Below a helicopter's tail a strut leads from a bracket down to a bent hoop that keeps the tail rotor off the ground. Measured along the strut from the bracket's flat seat, a round plug, 14 mm across and 30 mm long with an M6 thread, is set flush at the top; the hoop's 14 mm tube starts at 307 mm, has a 3 mm cross hole at 324.5 mm and begins to bend at 343 mm. The strut leans 12.5° from upright, passes a 23 mm hole in the fairing, and takes about 125 N upward when the craft tips back on its skids. The need is 24 a year.

Plug and hoop are both 14 mm round, so a tube can take one in each end without any fitting of its own. I saw it from 6061-T6 tube, 20 mm outside with a 3 mm wall, since 2.9 mm isn't a stock wall, and bore each end out from 14 to 14.2 mm, 40 mm deep. The program draws 14.2 mm right through; between the bored ends the tube may stay at 14 mm. The 14.2 mm bore leaves 0.1 mm all round, enough for adhesive at the plug, and the outside passes the fairing with 1.5 mm to spare.

At 342 mm long, the tube ends just before the hoop starts to bend, and overlaps it by 35 mm. One 3 mm hole, drilled across in a jig at 324.5 mm, takes a pin through both.

The lean turns 125 N into 27 N across the strut. Over about 383 mm down to the hoop's lowest run that is 10 N m, or 18 MPa in the tube's 586 mm³ section.

CAD program (CadQuery, mm):

```python
"""Guard post."""

import cadquery as cq

POST_L = 342
POST_D = 20
POST_WALL = 2.9
HOOP_LAP = 35

HOOP_PIN = POST_L - HOOP_LAP / 2

part = (
    cq.Workplane("XY")
    .circle(POST_D / 2)
    .circle(POST_D / 2 - POST_WALL)
    .extrude(POST_L)
)
pin_hole = (
    cq.Workplane("YZ", origin=(0, 0, HOOP_PIN))
    .circle(3 / 2)
    .extrude(POST_D, both=True)
)

result = part.cut(pin_hole)
```
